Behind the front wall of a brush hood hangs a rubber splash lip, 1,200 mm wide and 1.5 mm thick. Something has to press it evenly against the wall along its whole width, so that it doesn't sag or let water past.

The wall is 1.5 mm sheet with six 4.5 mm holes in a level row, at 107, 321 and 535 mm either side of the middle. The lip has matching holes. Take that row and the wall's inner face as datum. The wall ends 7.5 mm below the row. Brackets start 6.5 mm above it. A water pipe runs 7.5 mm behind the wall's inner face.

The lip is replaced when it wears, by one person working from outside the hood, who can't hold loose nuts inside. Always wet in use. One per machine, 200 a year.

One person has to change the lip from outside, so the part that spreads the pressure also carries the threads. It is a flat aluminium bar, 1,200 x 12 x 5 mm, with six M4 holes in line with the wall's.

After the rubber there are 6 mm left before the water pipe, and 5 mm of bar leaves 1 mm. That is also the right thickness for the screw. An M4 x 8 passes 1.5 mm of wall and 1.5 mm of rubber, fills the 5 mm of thread and ends flush, so nothing sticks out toward the pipe.

The 12 mm height stays 0.5 mm under the brackets and 1.5 mm above the wall's edge. A thin sheet strip would bow between screws 214 mm apart, and would need nuts as well.

6063 flat bar comes in this section. The shop saws it to length, then drills and taps it in a jig so that the holes match the wall.

The part in build123d (millimetres):

```python
"""Clamp strip. x runs along the row of holes, y is up and z points to the wall. The origin lies on the row, in the middle of the bar's thickness, 4 mm behind the wall's inner face."""

from build123d import *

BRUSH_X = 600
LIP_BOLTS = [214 * (k - 2.5) for k in range(6)]
STRIP_H = 12
STRIP_T = 5


def rod(d, start, end, points=((0, 0),), plane=Plane.XY, mode=Mode.ADD):
    with Locations(*(Location(plane) * Pos(x, y, (start + end) / 2) for x, y in points)):
        Cylinder(d / 2, abs(end - start), mode=mode)


def holes(d, start, end, points=((0, 0),), plane=Plane.XY):
    rod(d, start, end, points, plane, Mode.SUBTRACT)


def block(x, y, z, mode=Mode.ADD):
    """A box between pairs of limits."""
    with Locations((sum(x) / 2, sum(y) / 2, sum(z) / 2)):
        Box(abs(x[1] - x[0]), abs(y[1] - y[0]), abs(z[1] - z[0]), mode=mode)


with BuildPart() as strip:
    block((-BRUSH_X, BRUSH_X), (-STRIP_H / 2, STRIP_H / 2), (-STRIP_T / 2, STRIP_T / 2))
    holes(4, -STRIP_T, STRIP_T, [(x, 0) for x in LIP_BOLTS])

result = strip.part
```
